- Holds the side panel of a low driverless tug off its frame, next to a drive wheel. One shape must serve ahead of and behind the wheel, on both sides.
- Datum: x outward from the vehicle's centreline, y along the vehicle away from the wheel's axle, z up from the floor.
- Frame wall: steel, 5 mm thick, outer face at x = 145.
- Panel: 2.7 kg, inner face at x = 198, M5 screws at y = 200, z = 182 and, on one side of the wheel, also at z = 63.
- The 150 mm wheel throws dust along the vehicle. Keep it off a light board that starts at y = 184 (x = 175, z = 28 to 48).
- The light's diffuser starts at y = 182 and fills x = 194.5 to 198, z = 29 to 47.
- The deck's underside is at z = 227.
- Behind the right wheel, a sensor's 3 mm lead runs along the wall and crosses the part's place at x = 150, z = 218.
- 480 a year.

The part has to bridge 53 mm from wall to panel and also act as a dust wall. One angle does both. It is laser-cut from 5 mm S235 with a single bend, and 5 mm gives an M5 thread six turns.

The web stands at y = 178 to 183, just in front of the light board, and runs from z = 25 to 220. Beside the diffuser it stops at x = 193.5, 1 mm short of it. Its corners at the wall are cut off by 14 mm, which clears the sensor's lead by over 3 mm. The 34 mm leg behind the panel ends at z = 51, so it passes above the diffuser.

Both threads lie 59.5 mm from mid-height and the outline is symmetrical about it. Turned over, the same piece therefore fits the other side of the wheel.

Two 24 mm tabs reach 4 mm into the wall and place the part for welding.

CAD program (FreeCAD, mm):

```python
"""Outrigger. An angle from the frame wall out to the side panel, alike above and below z = 0; its web keeps the wheel's spray from the lights.

x is measured from the vehicle's centreline; y = 0 is at the panel's screws, 200 from the axle, and z = 0 is 122.5 above the floor.
"""

import math

import FreeCAD as App
import Part
from FreeCAD import Vector

HALF_WIDTH = 200
HEIGHT = 230
SKIN = 2
DECK_T = 3
SIDE_SCREW_Z = (63, 182)
PLATE = 5
TAB = 24
TAB_SHORT = 1
FRAME_HALF = HALF_WIDTH - SKIN
FRAME_Z = (25, HEIGHT - DECK_T)
WALL_X = 140
OUTRIGGER_LEG, OUTRIGGER_MARGIN, OUTRIGGER_TABS, GUARD_X, GUARD_SNIPE = 34, 12, 100, 193.5, 14
SIDES = (1, -1)
OUTRIGGER_Z = sum(SIDE_SCREW_Z) / 2
OUTRIGGER_WEB = OUTRIGGER_MARGIN - OUTRIGGER_LEG  # its face toward the wheel, from the screws


def bent_section(x0, x1, y0, y1, t, r, z):
    """Sheet t thick, along y0 from x0 to x1 and up x1 to y1, bent at the inner radius r."""
    cx, cy = x1 - t - r, y0 + t + r
    outer, mid_outer, mid_inner = r + t, (r + t) * math.sqrt(0.5), r * math.sqrt(0.5)
    a, b = Vector(x0, y0, z), Vector(cx, cy - outer, z)
    c, d = Vector(cx + outer, cy, z), Vector(x1, y1, z)
    e, f = Vector(x1 - t, y1, z), Vector(cx + r, cy, z)
    g, h = Vector(cx, cy - r, z), Vector(x0, y0 + t, z)
    curves = [
        Part.LineSegment(a, b),
        Part.Arc(b, Vector(cx + mid_outer, cy - mid_outer, z), c),
        Part.LineSegment(c, d),
        Part.LineSegment(d, e),
        Part.LineSegment(e, f),
        Part.Arc(f, Vector(cx + mid_inner, cy - mid_inner, z), g),
        Part.LineSegment(g, h),
        Part.LineSegment(h, a),
    ]
    return Part.Face(Part.Wire([curve.toShape() for curve in curves]))


TAB_REACH = 2 * (PLATE - TAB_SHORT)  # of a tab that is drawn about the plate's edge

wall, leg, web = WALL_X + PLATE, (SIDE_SCREW_Z[1] - SIDE_SCREW_Z[0]) / 2 + OUTRIGGER_MARGIN, OUTRIGGER_Z - FRAME_Z[0]
relief = FRAME_HALF - 2 * PLATE - 2
half = [(wall, web - GUARD_SNIPE), (wall + GUARD_SNIPE, web), (GUARD_X, web), (GUARD_X, leg + PLATE), (relief, leg + PLATE)]

section = bent_section(wall, FRAME_HALF, OUTRIGGER_WEB, OUTRIGGER_MARGIN, PLATE, PLATE, -leg)
angle = section.extrude(Vector(0, 0, 2 * leg))

outline = [Vector(x, OUTRIGGER_WEB, z) for x, z in half[::-1] + [(x, -z) for x, z in half]]
guard = Part.Face(Part.makePolygon(outline + outline[:1])).extrude(Vector(0, PLATE, 0))
tabs = [
    Part.makeBox(TAB_REACH, PLATE, TAB, Vector(wall - TAB_REACH / 2, OUTRIGGER_WEB, s * OUTRIGGER_TABS / 2 - TAB / 2))
    for s in SIDES
]
angle = angle.multiFuse([guard] + tabs).removeSplitter()

for z in SIDE_SCREW_Z:
    angle = angle.cut(Part.makeCylinder(5 / 2, PLATE, Vector(FRAME_HALF, 0, z - OUTRIGGER_Z), Vector(-1, 0, 0)))

result = angle
Part.show(result)
```
